Cover the rear electrics of a spraying drone and carry its two positioning antennas. Work from the middle of the rear cross member's top face: x sideways, y aft, z up, in mm. Each antenna has a 43.4 mm foot and a 12 mm stud, and sits at (±169, 16, 47). Its seat must be level in flight, so it leans 11.5 degrees aft on the frame. The frame's top is at z 0 and its beams end at y 46, 201 mm out. A battery socket, 160 mm wide and 39 mm high, spans y -30 to 26 and must stay open from above. The battery ahead of it is 278 mm wide over its runners. A tray below offers screw towers that end at (±165, 97, -7) and (±40, 136, -9), for 3.5 mm tapping screws from underneath. The tray's rim is 394 mm wide, reaches aft to y 161 and rises to z -42; the cover must lap over its outside. It gets sun, spray and daily rinsing. 1,000 a year.

Large, thin and out in the sun all day: that points to injection-moulded ASA, which keeps its colour and toughness outdoors. The wall is 2.5 mm and the sides lean 1.2 degrees to leave the mould.

The plan is a U round the battery socket, with 5 mm of air at its sides and 6 mm behind, at the socket's foot, and a little more above. Two wings run forward beside the battery, 284 mm apart. The creased top sheds water and is stiffer than a flat one.

Each antenna stands on a 52 mm round boss whose top is level in flight. Its 12.5 mm hole is drilled afterwards, square to that seat, because it does not lie in the mould's direction of opening.

The skirt is notched to sit 0.3 mm over the frame. The notches' sides lean 3 degrees, so the mould's halves can shut on each other there. Four 7 mm bosses inside meet the tray's towers, so no screw shows or leaks from above. The inner corners have 1.3 mm radii against cracks.

The model, in build123d:

```python
"""Tail cover. The origin is the frame's middle; the brief's datum lies at (0, 288, 35)."""

import math
from collections import namedtuple
from functools import cache
from build123d import *

UP = (Align.CENTER, Align.CENTER, Align.MIN)
Z = Vector(0, 0, 1)
SIDES = (1, -1)  # left, right
Hole = namedtuple("Hole", "at along d depth tap pitch sink reamed", defaults=(0, 0, 0, False))  # tap: depth of thread; pitch: if not coarse; sink: countersink
COARSE = {3: 0.5, 4: 0.7, 5: 0.8, 6: 1, 8: 1.25}


def tan(degrees):
    return math.tan(math.radians(degrees))


def polar(radius, degrees):
    return radius * math.cos(math.radians(degrees)), radius * math.sin(math.radians(degrees))


def oblong(x0, x1, y0, y1):
    return [(x0, y0), (x1, y0), (x1, y1), (x0, y1)]


def both(half):
    """A whole outline or pattern from its +x half."""
    return [*half, *((-x, y) for x, y in reversed(half))]


FRAME_PITCH = 11.5
BEAM_H = 70
BEAM_END = 332
DECK = BEAM_H / 2
BEAM_PLUG = (1.8, 6)  # flange and spigot
COVER_WALL = 2.5
COVER_DRAFT = 1.2
COVER_R = 7
RIM_Z = -12
COVER_GAP = 0.3
COVER_EDGE = 3
CREASE_R = 12
COVER_COVE = 1.3
NOTCH_LEAN, CAMERA_GAP = 3, 0.6  # cavity and core shut on each other along a notch's sides, so these lean
TAIL_PLAN = [(84, 319), (84, 255), (141, 255), (141, 188), (200, 188), (200, 406), (181, 426), (120, 426), (74, 452)]
TAIL_ROWS = [
    (180, [(42, 80), (74, 78), (120, 57), (180, 57), (206, 42)]),
    (270, [(42, 78), (74, 82), (120, 72), (180, 72), (206, 48)]),
    (360, [(42, 64), (74, 70), (120, 55), (180, 55), (206, 36)]),
    (458, [(42, 34), (74, 36), (120, 16), (180, 16), (206, 2)]),
]
TAIL_TOWERS = [(165, 385, 28), (40, 424, 26)]
SCREW_BOSS = 7
ANTENNA_AT = (169, 304, 82)
ANTENNA_BOSS_D = 52
ANTENNA_STUD = 12
WING_PAD, WING_PAD_Z = oblong(152, 186, 243, 296), (56, 75)  # the raised flat ahead of each antenna
CAMERA = (58, -508, -476, 36)


def facing(at, along):
    """A place whose z points along the given way."""
    return Plane(origin=at, z_dir=along).location


def point(place, x=0, y=0, z=0):
    return (place * Pos(x, y, z)).position


def way(place, x, y, z):
    return (point(place, x, y, z) - place.position).normalized()


def neighbours(points):
    return zip([points[-1], *points[:-1]], points, [*points[1:], points[0]])


def anticlockwise(points):
    return list(points) if sum(p[0] * q[1] - p[1] * q[0] for _, p, q in neighbours(points)) > 0 else list(points)[::-1]


def inset(points, by):
    """The outline with every side moved inward."""
    out = []
    for a, p, b in neighbours([Vector(*p) for p in anticlockwise(points)]):
        m, n = Z.cross((p - a).normalized()), Z.cross((b - p).normalized())
        q = p + (m + n) * (by / (1 + m.dot(n)))
        out.append((q.X, q.Y))
    return out


def outline(points, radius=0, by=0, z=0, hollows=False):
    """A face at height z with rounded outer corners, moved inward by so much; hollows: the inner corners too."""
    corners = inset(points, by)
    with BuildSketch(mode=Mode.PRIVATE) as sketch:
        Polygon(*corners, align=None)
        for outer, size in ((True, radius and max(radius - by, 0.8)), (False, hollows and radius + by)):
            spots = [Vector(*p) for a, p, b in neighbours(corners) if ((p[0] - a[0]) * (b[1] - p[1]) > (p[1] - a[1]) * (b[0] - p[0])) == outer]
            if size and spots:
                fillet([v for v in sketch.vertices() if any((Vector(v) - p).length < 1e-4 for p in spots)], size)
    return Pos(0, 0, z) * sketch.face()


def drafted(points, z0, z1, draft, radius=0, by=0, mode=Mode.ADD, hollows=False):
    """Adds a prism that narrows from z0 to z1."""
    loft([outline(points, radius, by, z0, hollows), outline(points, radius, by + abs(z1 - z0) * tan(draft), z1, hollows)], ruled=True, mode=mode)


def sharp_edges(shape, least=20):
    """The edges at which two faces meet at an angle."""
    sides = {}
    for face in shape.faces():
        for edge in face.edges():
            sides.setdefault(edge, []).append(face.normal_at(edge @ 0.5))
    return [edge for edge, normals in sides.items() if normals[0].get_angle(normals[-1]) > least]


def post(d, z0, z1, draft=1, mode=Mode.ADD):
    """Adds a round boss at each active location, d across at z1 and wider toward z0."""
    wide, high = d / 2 + abs(z1 - z0) * tan(draft), abs(z1 - z0)
    with Locations((0, 0, min(z0, z1))):
        Cone(*((wide, d / 2) if z1 > z0 else (d / 2, wide)), high, align=UP, mode=mode)


def rod(d, z0, z1, mode=Mode.ADD):
    with Locations((0, 0, min(z0, z1))):
        Cylinder(d / 2, abs(z1 - z0), align=UP, mode=mode)


def drill_size(hole):
    return round((hole.d - (hole.pitch or COARSE[hole.d])) * 20) / 20 if hole.tap else hole.d


def drill(holes, point_angle=118):
    """Takes drilled and tapped holes out; depth counts to the end of the full diameter."""
    for hole in holes:
        core = drill_size(hole)
        with Locations(facing(hole.at, hole.along)):
            rod(core, -0.5, hole.depth, Mode.SUBTRACT)
            if point_angle < 180:
                with Locations((0, 0, hole.depth)):
                    Cone(core / 2, 0, core / 2 / tan(point_angle / 2), align=UP, mode=Mode.SUBTRACT)
            if hole.tap:
                rod(hole.d, -0.5, hole.tap, Mode.SUBTRACT)
        if hole.sink:
            lead_in(hole.at, hole.along, hole.d, (hole.sink - hole.d) / 2)


def lead_in(at, along, d, size=0.5):
    """Chamfers the mouth of a bore."""
    with Locations(facing(at, along) * Pos(0, 0, -1)):
        Cone(d / 2 + size + 1, d / 2 - 0.2, size + 1.2, align=UP, mode=Mode.SUBTRACT)


LEVEL = Rot(-FRAME_PITCH, 0, 0)  # what stands upright in flight, seen from the frame
ANTENNA_SEATS = [Pos(s * ANTENNA_AT[0], *ANTENNA_AT[1:]) * LEVEL for s in SIDES]
TAIL_HOLES = [Hole(tuple(seat.position), tuple(way(LEVEL, 0, 0, -1)), ANTENNA_STUD + 0.5, COVER_WALL + 1) for seat in ANTENNA_SEATS]


def crown(rows, by):
    """All that lies under a cover's creased top."""
    sections = [Plane.XZ.offset(-y) * outline(both([*creases, (creases[-1][0] + 10, -60)]), CREASE_R, by * 1.03, hollows=True) for y, creases in rows]
    return Solid.make_loft([section.outer_wire() for section in sections])


def mound(seat, d, by, ahead):
    """A round boss whose top is level in flight; it leans no further than the mould draws."""
    foot = Plane(origin=seat.position - Vector(0, ahead, 70))
    boss = Solid.make_loft([Wire.make_circle(d / 2 - by, Plane(seat).offset(-by)), Wire.make_circle(d / 2 - by + ahead + 1.5, foot)], ruled=True)
    return boss.fillet(COVER_COVE, boss.edges().sort_by(Axis.Z)[-1:]) if by == COVER_WALL else boss


def cover_body(plan, rows, mounds, by, bevels=()):
    """A cover's outside, or with by the room in it."""
    with BuildPart() as body:
        drafted(both(plan), RIM_Z - by, max(z for _, creases in rows for _, z in creases) + 5, COVER_DRAFT, COVER_R, by, hollows=True)
        add(crown(rows, by), mode=Mode.INTERSECT)
        if not by:
            fillet([edge for edge in sharp_edges(body.part) if (edge @ 0.5).Z > RIM_Z + 1], COVER_EDGE)
        for (x, y, z), heading, slope in bevels:
            dx, dy = polar(tan(slope), heading)
            for s in SIDES:
                split(bisect_by=Plane(origin=(s * x, y, z), z_dir=(s * dx, dy, 1)).offset(-by), keep=Keep.BOTTOM)
        if by == COVER_WALL:
            fillet([edge for edge in sharp_edges(body.part) if (edge @ 0.5).Z > RIM_Z + 1], COVER_COVE)
        add([mound(seat, d, by, ahead) for seat, d, ahead in mounds])
    return body.part


@cache
def tail_body(by=0):
    with BuildPart() as pads:
        for s in SIDES:
            drafted([(s * x, y) for x, y in WING_PAD], WING_PAD_Z[0], WING_PAD_Z[1] - by, 6, 6, by)
        if by == COVER_WALL:
            fillet(pads.edges().group_by(Axis.Z)[-1], COVER_COVE)
    with BuildPart() as body:
        add(cover_body(TAIL_PLAN, TAIL_ROWS, [(seat, ANTENNA_BOSS_D, 0) for seat in ANTENNA_SEATS], by))
        add(pads.part)
        if not by:
            fillet([edge for edge in sharp_edges(body.part) if edge.geom_type == GeomType.BSPLINE and (edge @ 0.5).Z > RIM_Z + 1], COVER_COVE)
    return body.part


def cover_notches(camera):
    """Where a cover sits over the frame, and round a camera if it has one; this cover has none."""
    reach, half = BEAM_END + BEAM_PLUG[0] + COVER_GAP, CAMERA[0] + CAMERA_GAP
    with BuildPart() as notches:
        drafted(oblong(-215, 215, -reach, reach), DECK + COVER_GAP, RIM_Z - 3, -NOTCH_LEAN)
        if camera:
            drafted(oblong(-half, half, CAMERA[1] - 6, CAMERA[2]), RIM_Z + CAMERA[3] + COVER_GAP, RIM_Z - 3, -NOTCH_LEAN)
    return notches.part


def spots_of(towers):
    return [(s * x, y, top) for x, y, top in towers for s in SIDES]


def cover_moulding(body, towers, camera):
    with BuildPart() as bosses:
        for x, y, top in spots_of(towers):
            with Locations((x, y)):
                post(SCREW_BOSS, top + 40, top, 0.7)
        add(body(COVER_WALL / 2), mode=Mode.INTERSECT)
    with BuildPart() as cover:
        add(body())
        add(body(COVER_WALL), mode=Mode.SUBTRACT)
        add(cover_notches(camera), mode=Mode.SUBTRACT)
        add(bosses.part)
        for x, y, top in spots_of(towers):
            with Locations((x, y)):
                post(2.7, top, top + 12.5, 0.5, Mode.SUBTRACT)
    return cover.part


with BuildPart() as cover:
    add(cover_moulding(tail_body, TAIL_TOWERS, False))
    drill(TAIL_HOLES)

result = cover.part
```
